Five welded legs meet at this centre piece of a stool base, and the gas column stands in it. The column's lower end is a 1:20 cone on the diameter: 46.2 mm at the very end, growing to 50 mm at 76 mm above it. The legs butt against the hub's outside every 72°, from 1 to 45 mm above the column's end, and are welded there. A cover centres on the hub's outside above the legs and needs about 4 mm of height. The sitter's 1,000 N can act up to 210 mm off centre. The column must hold by its cone alone, yet come out for replacement. We make 20,000 a year and have no taper reamer.

The hub has to grip a cone and survive five welds, so it is a plain ring of S235, turned from tube. It is 55 mm across and 55 mm long, from 2 mm below the column's end to 53 mm above. That covers the legs' full height and leaves 8 mm above them for the cover.

The bore follows the 1:20 cone but is 0.04 mm smaller on the diameter, so the column wedges as it is driven home. Even if the hub took all that stretch, its stress would be 210,000 x 0.04 / 47 = about 180 MPa, under the yield of 235. The wall runs from 4.5 mm at the bottom to 3.1 mm at the top.

A sitter 210 mm out makes 210 Nm, which the 53 mm of engaged cone takes as a couple of about 6 kN.

Welding pulls the bore out of round, so it is turned with stock to spare and the cone is milled afterwards. The base is then chromed with the bore masked.

The model, in FreeCAD:

```python
"""Hub. Heights are from the floor; the column's lower end is at 123."""

import FreeCAD as App
import Part
from FreeCAD import Vector

HUB_D, HUB_Z, HUB_TOP = 55, 121, 176
TAPER = 1 / 20  # on the diameter: the 50 mm base cone and 28 mm seat cone of chair gas lifts
WEDGED = 0.04  # how much larger the base cone is than the hub, once it is driven fully home
TUBE_D = 50
TUBE_CONE_TOP = 199


def tube_r(z):
    return (TUBE_D - TAPER * max(TUBE_CONE_TOP - z, 0)) / 2


def hub_r(z):
    return tube_r(z) - WEDGED / 2


base = Vector(0, 0, HUB_Z)
height = HUB_TOP - HUB_Z
body = Part.makeCylinder(HUB_D / 2, height, base)
bore = Part.makeCone(hub_r(HUB_Z), hub_r(HUB_TOP), height, base)

result = body.cut(bore)
Part.show(result)
```
